The hub of a cargo drone is a sandwich of two 2 mm plates. Between the arms, posts keep the plates apart and take the screws of what hangs below.

- The plates' inner faces are 56 mm apart. The arm roots between them are equally high, so a post must neither spread nor pinch the plates.
- Both plates have 4.5 mm holes for M4 screws at each post, on one axis.
- Screws enter up to 6 mm from above and up to 7 mm from below.
- The worst pull is 80 N, at the battery end in a full-power climb.
- Outdoor use, -20 to 50 °C, with engine vibration.
- 600 are needed a year.

The post's length is what matters: 56 mm, faced square at both ends, so that the plates sit equally on posts and arm roots.

It is turned from 6061-T6 bar, 8 mm in diameter. That leaves 2 mm of wall round an M4 thread. At the threaded ends the section is 38 mm², so 80 N gives only about 2 MPa. Diameter is set by the thread and by a seat for the plate, not by strength.

Each end has 11 mm of full M4 thread, with the drill going about 2 mm deeper. The longest screw enters 7 mm, so none bottoms before it clamps. Both ends are the same, and the post can't be fitted the wrong way round. A 0.3 mm chamfer takes off the burr that would hold a plate off its seat. Anodising protects it outdoors.

CAD program (CadQuery, mm):

```python
"""Standoff."""

import cadquery as cq

PITCH = {3: 0.5, 4: 0.7, 5: 0.8, 6: 1.0, 8: 1.25}
CORE = {3: 2.5, 4: 3.3, 5: 4.2, 6: 5.0, 8: 6.8}
ROOT_H = 56
STANDOFF_D, STANDOFF_THREAD = 8, 11


def tapped(part, face, size, depth):
    """A blind metric thread, drilled three pitches deeper."""
    return (
        part.faces(face)
        .workplane(origin=(0, 0, 0))
        .cboreHole(CORE[size], size, depth, depth + 3 * PITCH[size])
    )


part = (
    cq.Workplane("XY")
    .circle(STANDOFF_D / 2)
    .extrude(ROOT_H)
    .edges("%CIRCLE")
    .chamfer(0.3)
)
part = tapped(part, "<Z", 4, STANDOFF_THREAD)
part = tapped(part, ">Z", 4, STANDOFF_THREAD)

result = part
```
